The tailgate of a small carrier is a 2.5 mm aluminium sheet, 778 mm wide, and its free upper edge is floppy. Give it a stiffener along the outside of that edge.

Measured up from the bay's floor, the sheet ends at 491 mm, and the bay's own sides at 495 mm. Two latches hold the gate, one near each side edge. Their catches are welded to the same outer face and reach up to 455 mm. Upright posts stand just outside the sheet's width, so the stiffener with its end closures may be no wider than the sheet.

Someone will lean on the middle of the edge: count on 500 N, outward. People also grip it to open and close the gate, with wet gloves. It must not collect rain. 20 a year.

Between the catches and the top of the bay there are 40 mm of height. A 30 x 30 mm square tube fits there, flush with the sheet's upper edge and 6 mm above the catches. It also makes a good grip.

With 500 N in the middle of 778 mm the bending moment is 97 N m. A 2 mm wall gives 50 MPa and a bow of about 2.4 mm, which a leaning person will hardly notice. The stress has to stay low, because 6063-T6 loses much of its strength beside a weld.

The tube is stock extrusion, sawn square and welded to the sheet. Folding the sheet's own edge over instead would need a deep return flange to be as stiff, and its thin cut edge would lie under the fingers.

I cut it to 772 mm. A plastic plug with a 3 mm head closes each end, so the whole is 778 mm, the same as the sheet. The plugs keep the rain out and cover the sawn edges.

CAD program (FreeCAD, mm):

```python
"""Gate rail. Its length runs along z from one sawn end, and the origin is in the middle of the section; on the gate, y points up."""

import FreeCAD as App
import Part
from FreeCAD import Vector

TUBE, TUBE_T, EXTRUDED_R = 30, 2, 1
PLUG_T = 3
GATE_X = 389
GATE_RAIL_L = 2 * (GATE_X - PLUG_T)
width = TUBE
height = TUBE
wall = TUBE_T
length = GATE_RAIL_L
corner = EXTRUDED_R


def rounded_bar(w, h, r):
    bar = Part.makeBox(w, h, length, Vector(-w / 2, -h / 2, 0))
    if r > 0:
        # the four long edges
        bar = bar.makeFillet(r, [e for e in bar.Edges if abs(e.CenterOfMass.z - length / 2) < 0.001])
    return bar


tube = rounded_bar(width, height, corner).cut(
    rounded_bar(width - 2 * wall, height - 2 * wall, corner - wall)
)

result = tube
Part.show(result)
```
